A laser scanner spins on top of a robot vacuum and needs a fixed roof that furniture can knock against. Heights are from the floor, radii from the scanner's axis.

- The spinning head has a radius of 32 mm and ends at 91 mm. Its optics look out between 80.8 and 87.8 mm. At most 30 degrees of the full circle may be hidden.
- The scanner has four ears, at 45, 135, 225 and 315 degrees. Their tops are at 68 mm and their screw holes at radius 46.
- Bosses of the robot's shell end at 70 mm over these ears. 2.9 mm screws come up from below, through scanner and cap.
- The cap rises from inside through a round opening of radius 39.7 in the shell, whose top panel is at 80 mm.
- The robot must pass under 105 mm.

Yearly need: 60,000. Our moulds have no lifters.

Roof, legs and base ring are one moulding in PC-ABS, which takes knocks. Over the head's edge the roof's underside is at 92.3 mm, and its rim's inside is at radius 34, so the head turns with 1.3 mm above it and 2 mm round it. The top is at 95 mm.

Three legs, each 9 degrees wide, hide 27 degrees. The slit between them is open from 79.4 to 88.5 mm and clears the optics at both edges.

The roof's rim has a radius of 36, and the ring starts at 36.7. Because neither covers the other, cavity and core meet on a cone in the slit, and the mould opens straight without slides. The legs lean outward to join the two.

The ring's outside, 39.4, leaves 0.3 mm in the shell's opening. Four 2 mm ears fill the gap between scanner and bosses. The ring stands 0.8 mm higher than the ears, so only they seat, and the gate sits on a tab of the ring, clear of the scanner.

The model, in FreeCAD:

```python
"""Turret cap."""

import math
import FreeCAD as App
import Part
from FreeCAD import Vector

Z_DECK = 80
Z_TOP = 95
CLEAR = 3.3
LIDAR_X, CAP_R, Z_SLIT = 27, 36, 88.5
CAP_TAB = -41.5  # the end of a tab on the cap's ring, which takes its gate
LIDAR_SCREW_R = 46
Z_CAP_EAR = 68
Z_CAP_RING = 68.8

ORIGIN, X_AXIS, Z_AXIS = Vector(0, 0, 0), Vector(1, 0, 0), Vector(0, 0, 1)


def polar(r, degrees, centre=(0, 0)):
    return centre[0] + r * math.cos(math.radians(degrees)), centre[1] + r * math.sin(math.radians(degrees))


LIDAR_SCREWS = [polar(LIDAR_SCREW_R, a, (LIDAR_X, 0)) for a in (45, 135, 225, 315)]


def outline(points):
    """A face through corners (x, y) or (x, y, radius)."""
    corners = [Vector(p[0], p[1], 0) for p in points]
    ends = []
    for k, corner in enumerate(corners):
        if len(points[k]) < 3:
            ends.append((corner, None, corner))
            continue
        r = points[k][2]
        come = (corner - corners[k - 1]).normalize()
        go = (corners[(k + 1) % len(corners)] - corner).normalize()
        half = come.getAngle(go) / 2
        back = r * math.tan(half)
        inward = (go - come).normalize()
        ends.append((corner - come * back, corner + inward * (r / math.cos(half) - r), corner + go * back))
    edges = []
    for (start, middle, end), after in zip(ends, ends[1:] + ends[:1]):
        if middle is not None:
            edges.append(Part.Arc(start, middle, end).toShape())
        edges.append(Part.LineSegment(end, after[0]).toShape())
    return Part.Face(Part.Wire(edges))


def turned(profile, start=0, arc=360):
    """Revolves corners (r, z) or (r, z, radius) about an upright axis."""
    face = outline(profile).rotated(ORIGIN, X_AXIS, 90)
    return face.revolve(ORIGIN, Z_AXIS, arc).rotated(ORIGIN, Z_AXIS, start)


z0, r = Z_CAP_EAR, CAP_R
top = turned([(0, Z_TOP), (30, Z_TOP, 0.6), (30.6, Z_TOP - 0.8), (r - 0.1, Z_TOP - 1.1, 2), (r, Z_SLIT), (r - 2, Z_SLIT), (r - 2.1, Z_TOP - 2.7, 1), (0, Z_TOP - 2.4)])
ring = turned([(r + 0.9, Z_CAP_RING), (r + 3.4, Z_CAP_RING), (r + 3.2, Z_DECK - 0.6, 0.8), (r + 0.7, Z_DECK - 0.6)])
leg = [(r - 2, Z_SLIT + 1), (r - 1.8, Z_DECK - 0.6), (r + 1.2, Z_DECK - 3), (r + 1.6, Z_DECK - 0.6), (r, Z_SLIT), (r - 0.5, Z_SLIT + 1)]
legs = [turned(leg, start=a - 4.5, arc=9) for a in (60, 180, 300)]
ears = [(x - LIDAR_X, y) for x, y in LIDAR_SCREWS]
ear = outline([(r + 2, -4), (LIDAR_SCREW_R + 4, -4, 3.5), (LIDAR_SCREW_R + 4, 4, 3.5), (r + 2, 4)])
ear = ear.translated(Vector(0, 0, z0)).extrude(Vector(0, 0, 2))
lugs = [ear.rotated(ORIGIN, Z_AXIS, math.degrees(math.atan2(y, x))) for x, y in ears]
tab = Part.makeBox(-r - 2 - CAP_TAB, 6, 2.4, Vector(CAP_TAB, -3, Z_CAP_RING))
cap = top.multiFuse([ring] + legs + lugs + [tab]).removeSplitter()
cap = cap.cut([Part.makeCylinder(CLEAR / 2, 4, Vector(x, y, z0 - 1)) for x, y in ears])

result = cap
Part.show(result)
```
